- Fixed toothed ring of a magnetic brake; it holds 0.6 N m and slips at 0.9 N m at most.
- Datum: the front faces of six magnets, 68.2 to 76.8 mm diameter; plus is forward. An aluminium drum with a 77 mm bore centres the ring.
- A toothed disc turns inside from 5.5 to 9.5 mm: 70.2 mm across, 200 teeth. Radial gap 0.15 mm.
- Behind it, a 64.5 mm flange turns from 3.0 to 5.5 mm; a fixed 68 mm former ends at 2.5 mm.
- Four M2 screws come from behind on a 72 mm circle, at 64°, 124°, 244° and 304°, to 2.5 mm. A 2 mm dowel at 184° reaches 3.0 mm.
- At 4°, a block 6.2 mm wide reaches 0.8 mm.
- Vacuum, −50 to +70 °C; ten a year; no special cutters.

Two hundred internal teeth have to face the disc, with a smaller bore right behind them. That flange, 68.4 mm in the bore, carries flux from the magnets but blocks a broach or wire. So 0.75 mm holes are drilled from the front on a 70.8 mm circle, and the bore is ground to 70.5 mm until they open. The teeth are then about 0.42 mm wide at the gap. A groove 1 mm wide and 72.4 mm across gives drill and wheel room to run out.

The ring is turned from mild steel S235 and painted with a low-outgassing paint. Outside, bore, teeth, rear face, dowel slot and threads stay bare: a coat of 0.03 mm would add 0.06 mm to the diameter, and the drum leaves only 0.03 mm; it would also take 0.06 mm from the slot, where the dowel has only 0.02 mm. Bare steel rusts on the ground, and loose rust could jam the gap, so the ring is kept dry until launch. Its 76.97 mm outside is ground with the bore in one holding, for an even gap.

Slip puts 0.9 / 0.03525 = 26 N on the tooth circle. Four tapped M2 holes clamp the ring, and the dowel sits in a radial slot, 3.5 mm deep, that fixes only the angle. A notch 6.6 mm wide and 1 mm deep clears the block.

The M2 holes are drilled 3.7 mm deep, so their points end at 4.2 mm, 0.3 mm short of the groove. Drilled 3.9 mm deep behind a groove 1.5 mm wide, they would break 0.4 mm into it and leave burrs: a loose chip could jam the 0.15 mm gap. The threads are 3 mm deep, 0.5 mm more than the screws reach. The narrow groove leaves 1 mm between flange and disc, nearly seven times the gap at the teeth, so little flux strays there.

The model, in CadQuery:

```python
"""Front pole ring."""

from math import cos, radians, sin, tan
import cadquery as cq

PILOT_PLAY = 0.02  # on diameter
HOUSING_PLAY = 0.03  # H7/g6: ground pilots in the fine-bored drum
LOOSE_PLAY = 0.4  # printed, laser-cut and routed pieces
BRAKE_GAP = 0.15
EDGE = 0.2
LEAD_IN = 0.3
RUNNING_ROOM = 0.5  # between turning and fixed faces
M2 = 2
PITCH = {M2: 0.4}
DRILL_POINT = 118
DOWEL_D, LONG_DOWEL_L = 2, 18  # ISO 2338, austenitic and so not magnetic; each stands fast in one piece, and in a radial slot of the next
DOWEL_HOLE_D = DOWEL_D + PILOT_PLAY
STATOR_L = 13
CAP_L = 9.5
DRUM_BORE = 77
DRUM_L = 28.5
NECK_L = 6.5
DRUM_AT = STATOR_L + CAP_L + NECK_L
DRUM_FLOOR = 2
DOWEL_SLOT_L, DOWEL_SLOT_ROOM = 3, 0.5
RECESS = 3.5
FACE_AT = DRUM_AT + DRUM_L - RECESS
BRAKE_TEETH = 200  # one for each full step of the stepper motor that the brake holds; there is one row only, so no second row has to be brought into phase
DISC_D, DISC_T = 70.2, 4
POLE_D = DRUM_BORE - HOUSING_PLAY  # both pole rings are piloted in the drum
REAR_POLE_AT = DRUM_AT + DRUM_FLOOR
REAR_POLE_T = 4
MAGNET_AT = REAR_POLE_AT + REAR_POLE_T
FRONT_POLE_BORE = DISC_D + 2 * BRAKE_GAP
POLE_FLUTE_D, POLE_FLUTE_CIRCLE = 0.75, 70.8  # round tooth spaces, drilled and ground open like the disc's
CHIP_ROOM_D, CHIP_ROOM_W = 72.4, 1  # behind the teeth, where drill and wheel run out
POLE_FLANGE_BORE = 68.4
MAGNETS = 6
MAGNET_L = 9.5
TERMINAL_ANGLE = 4  # the gaps between the magnets take the terminal block, the dowel opposite it, and the four screws
POLE_CIRCLE, POLE_DOWEL_ANGLE, POLE_DOWEL_AT = 72, TERMINAL_ANGLE + 180, DRUM_AT + RUNNING_ROOM
POLE_THREAD_L = 3
POLE_DRILL_L = 3.7  # the drill's point stops 0.3 short of the chip room
FRONT_POLE_AT = MAGNET_AT + MAGNET_L
FRONT_POLE_L = FACE_AT - FRONT_POLE_AT
POLE_TEETH_Z = FRONT_POLE_L - DISC_T
POLE_NOTCH_H = POLE_DOWEL_AT + LONG_DOWEL_L + DOWEL_SLOT_ROOM - FRONT_POLE_AT
TERMINAL_W = 6.2
TERMINAL_NOTCH_H = 1
FRONT_POLE_RING = [
    (POLE_FLANGE_BORE, 0), (POLE_D, 0), (POLE_D, FRONT_POLE_L), (FRONT_POLE_BORE, FRONT_POLE_L), (FRONT_POLE_BORE, POLE_TEETH_Z),
    (CHIP_ROOM_D, POLE_TEETH_Z), (CHIP_ROOM_D, POLE_TEETH_Z - CHIP_ROOM_W), (POLE_FLANGE_BORE, POLE_TEETH_Z - CHIP_ROOM_W),
]


def polar(radius, angle):
    return radius * cos(radians(angle)), radius * sin(radians(angle))


def on_circle(diameter, angles):
    return [polar(diameter / 2, angle) for angle in angles]


def spaced(count, start=0):
    return [start + k * 360 / count for k in range(count)]


POLE_SCREW_HOLES = on_circle(POLE_CIRCLE, [gap for gap in spaced(MAGNETS, TERMINAL_ANGLE) if gap not in (TERMINAL_ANGLE, POLE_DOWEL_ANGLE)])


def turned(corners):
    """A piece revolved about Z from its corners, given as diameter and height."""
    return (
        cq.Workplane("XZ")
        .polyline([(d / 2, z) for d, z in corners])
        .close()
        .revolve(360, (0, 0, 0), (0, 1, 0))
    )


def radial_slot(inner, outer, width, angle, height):
    """With round ends, which reach those two radii."""
    return (
        cq.Workplane("XY")
        .transformed(rotate=(0, 0, angle))
        .center((inner + outer) / 2, 0)
        .slot2D(outer - inner, width)
        .extrude(height)
    )


def pole_gaps():
    """The spaces between the front pole ring's teeth; a tooth stands on X."""
    return (
        cq.Workplane("XY", origin=(0, 0, POLE_TEETH_Z))
        .polarArray(POLE_FLUTE_CIRCLE / 2, 180 / BRAKE_TEETH, 360, BRAKE_TEETH)
        .circle(POLE_FLUTE_D / 2)
        .extrude(DISC_T)
    )


def tapped_hole(d, thread, drilled):
    """A tapped hole up from z = 0, with the drill's point."""
    drill = d - PITCH[d]
    point = drill / 2 / tan(radians(DRILL_POINT / 2))
    return turned([(0, 0), (d, 0), (d, thread), (drill, thread), (drill, drilled), (0, drilled + point)])


screw_hole = tapped_hole(M2, POLE_THREAD_L, POLE_DRILL_L).val()
screw_holes = (
    cq.Workplane("XY")
    .pushPoints(POLE_SCREW_HOLES)
    .eachpoint(lambda loc: screw_hole.moved(loc), combine=True)
)

result = (
    turned(FRONT_POLE_RING)
    .faces("<Z").edges(cq.selectors.RadiusNthSelector(0)).chamfer(EDGE)
    .faces("<Z").edges(cq.selectors.RadiusNthSelector(-1)).chamfer(LEAD_IN)
    .cut(screw_holes)
    .cut(radial_slot(0, (POLE_CIRCLE + DOWEL_SLOT_L) / 2, DOWEL_HOLE_D, POLE_DOWEL_ANGLE, POLE_NOTCH_H))
    .cut(radial_slot(0, DRUM_BORE, TERMINAL_W + LOOSE_PLAY, TERMINAL_ANGLE, TERMINAL_NOTCH_H))
    .cut(pole_gaps())
)
```
